Behind the front plate of a plug-in control unit sit two circuit boards, one behind the other. They need a housing that protects them and guides the unit into its rack.

- Boards: 100 wide, 98 high, centred on the unit.
- Four spacers end 55.2 mm behind the front plate's rear face, each with an M2.5 stud, at x = ±46.2, y = ±45.2. The housing is held there and nowhere else.
- Rack guides above and below, with 113 mm between their faces.
- Slot width 106.7 mm.
- Three cable plugs are pushed onto the rear board from the left side, by hand, with the unit in the rack.
- The rear board gives off heat, and a fan moves air through the cabinet.
- Dry indoor air, 300 a year.

A channel is enough: a back with one fold above and one below. Both sides stay open, since the plugs come in from the left. I cut it from 1.5 mm 5052 aluminium and bend it twice.

It is 112 mm high, so it slides between the guides with 0.5 mm on each side, and the folds clear the boards by 5.5 mm. The width of 102 mm covers the boards by 1 mm at either edge and stays inside the slot. The folds are 56 mm deep and stop 0.7 mm short of the front plate, so the back seats on the spacers and not on the fold edges.

Four 2.9 mm holes take the studs. Eight slots of 60 × 5 mm in the middle of the back let warm air out behind the rear board.

The model, in CadQuery:

```python
"""Cassette: z = 0 is the outer face of the back, 56.7 mm behind the front plate's rear face, and z points toward that plate."""

import cadquery as cq

SHEET = 1.5
BEND_R = 1.5
SLOT_W = 5
SLOT_PITCH = 8
VENT_L = 60
POST_PITCH = (92.4, 90.4)
CASSETTE = (102, 112, 56)
CLEAR = {2.5: 2.9, 3: 3.4, 4: 4.5, 5: 5.5, 6: 6.6}

result = (
    cq.Workplane("XY")
    .box(*CASSETTE, centered=(True, True, False))
    .edges("|X and <Z")
    .fillet(BEND_R + SHEET)
    .faces(">Z or <X or >X")
    .shell(-SHEET)
    .rarray(*POST_PITCH, 2, 2)
    .circle(CLEAR[2.5] / 2)
    .cutBlind(SHEET)
    .rarray(1, SLOT_PITCH, 1, 8)
    .slot2D(VENT_L, SLOT_W)
    .cutBlind(SHEET)
)
```
